Needed, 200,000 times a year: the last intermediate gear of a servo, running in grease on a fixed 2 mm pin and passing 0.82 N·m to the output at stall. Heights start at its lower end, which has another gear 0.1 mm beneath it; a thrust face stands at 7.0. It is driven at 4.09:1 by an 11-tooth pinion (module 0.3, shift +0.4) 8.4 mm to one side, between 4.0 and 7.1. On the other side, 10.5 mm away, it drives a 32-tooth wheel (module 0.5, shift −0.4) at 3.2:1, between 0.2 and 4.1; above that wheel rises its 6.7 mm collar, which must stay clear.

Two ratios fix the teeth: 45 in module 0.3 above and 10 in module 0.5 below. The coarser module belongs on the output side, where the force is 0.82 / 0.0025, or about 328 N. Over the 3.9 mm shared face that is roughly 500 MPa at the tooth root, so the gear is case-hardened steel.

The 10-tooth pinion is shifted by +0.4 against undercut. Its root is 4.15 mm across and leaves 1 mm of steel round the bore. The wheel is shifted by −0.4. That holds its tips to 13.86 mm across, 0.2 clear of the neighbour's collar.

Wheel and pinion meet face to face, with no gap for a hob to run out. Metal injection moulding makes them as one piece. The bore is then finished to 0.015 mm over the pin. At 6.9 mm long, the gear has 0.1 mm free under the thrust face and 0.1 mm over the gear beneath, so its end play is 0.2 mm in all.

The model, in CadQuery:

```python
"""Third gear."""

from math import acos, atan2, cos, degrees, hypot, radians, sin, tan
import cadquery as cq


class Gear:
    def __init__(self, module, teeth, shift, z0, z1):
        self.module, self.teeth, self.shift = module, teeth, shift
        self.z0, self.z1 = z0, z1


PRESSURE_ANGLE, BACKLASH, SHIFT, ROOT_FILLET = 20, 0.02, 0.4, 0.3  # the fillet in modules
WHEEL_3 = Gear(0.3, 45, -SHIFT, 34.5, 37)
PINION_3 = Gear(0.5, 10, SHIFT, 30.1, WHEEL_3.z0)
CENTRE_PIN_D = 2
PIN_PRESS = 0.005  # the m6 pins are so much over size, and tight in their seats
PIN_PLAY = 0.015
CENTRE_BORE = CENTRE_PIN_D + PIN_PRESS + PIN_PLAY
BREAK = 0.1  # lead-in of the small bores


def polar(r, angle):
    return (r * cos(radians(angle)), r * sin(radians(angle)))


def pitch_d(gear):
    return gear.module * gear.teeth


def tip_d(gear):
    return gear.module * (gear.teeth + 2 + 2 * gear.shift)


def root_d(gear):
    return gear.module * (gear.teeth - 2.5 + 2 * gear.shift)


def half_pitch(gear):
    return 180 / gear.teeth


def half_tooth(gear, r):
    """Half the angle that an involute tooth takes up at radius r."""
    alpha = radians(PRESSURE_ANGLE)
    at_r = acos(min(pitch_d(gear) / 2 * cos(alpha) / r, 1))
    extra = (2 * gear.shift * gear.module * tan(alpha) - BACKLASH) / pitch_d(gear)
    return half_pitch(gear) / 2 + degrees(extra + tan(alpha) - alpha - tan(at_r) + at_r)


def gear_outline(gear, z, turn=0):
    """Spur teeth with rounded roots at height z, the first at the angle turn from +x."""
    root, tip, blend = root_d(gear) / 2, tip_d(gear) / 2, ROOT_FILLET * gear.module
    foot = max(root + blend, pitch_d(gear) / 2 * cos(radians(PRESSURE_ANGLE)))
    middle = (foot + tip) / 2
    low, mid, high = (half_tooth(gear, r) for r in (foot, middle, tip))
    step = 2 * half_pitch(gear)
    floor = low + degrees(blend / root)

    # middle of the root fillet, which leaves the flank radially
    drop, run = root + blend - root * cos(blend / root), root * sin(blend / root)
    half_chord = hypot(drop, run) / 2
    x, y = root + blend - half_chord, half_chord * tan(atan2(run, drop) / 2)
    fillet_r, fillet_half = hypot(x, y), low + degrees(atan2(y, x))

    outline = cq.Workplane("XY", origin=(0, 0, z)).moveTo(*polar(root, turn - floor))
    for at in (turn + k * step for k in range(gear.teeth)):
        outline = outline.threePointArc(polar(fillet_r, at - fillet_half), polar(root + blend, at - low))
        if foot > root + blend:
            outline = outline.lineTo(*polar(foot, at - low))
        outline = (
            outline.threePointArc(polar(middle, at - mid), polar(tip, at - high))
            .threePointArc(polar(tip, at), polar(tip, at + high))
            .threePointArc(polar(middle, at + mid), polar(foot, at + low))
        )
        if foot > root + blend:
            outline = outline.lineTo(*polar(root + blend, at + low))
        outline = outline.threePointArc(
            polar(fillet_r, at + fillet_half), polar(root, at + floor)
        ).threePointArc(polar(root, at + step / 2), polar(root, at + step - floor))
    return outline.close()


def cluster_body(wheel, pinion):
    """A wheel and its pinion in one piece, without the bore, on z = 0."""
    z0 = min(wheel.z0, pinion.z0)
    wheel_teeth = gear_outline(wheel, wheel.z0 - z0, half_pitch(wheel)).extrude(wheel.z1 - wheel.z0)
    pinion_teeth = gear_outline(pinion, pinion.z0 - z0).extrude(pinion.z1 - pinion.z0)
    return wheel_teeth.union(pinion_teeth)


wheel = WHEEL_3
pinion = PINION_3
bore = CENTRE_BORE

result = (
    cluster_body(wheel, pinion)
    .faces(">Z")
    .workplane(origin=(0, 0, 0))
    .cskHole(bore, bore + 2 * BREAK, 90)
    .faces("<Z")
    .workplane(origin=(0, 0, 0))
    .cskHole(bore, bore + 2 * BREAK, 90)
)
```
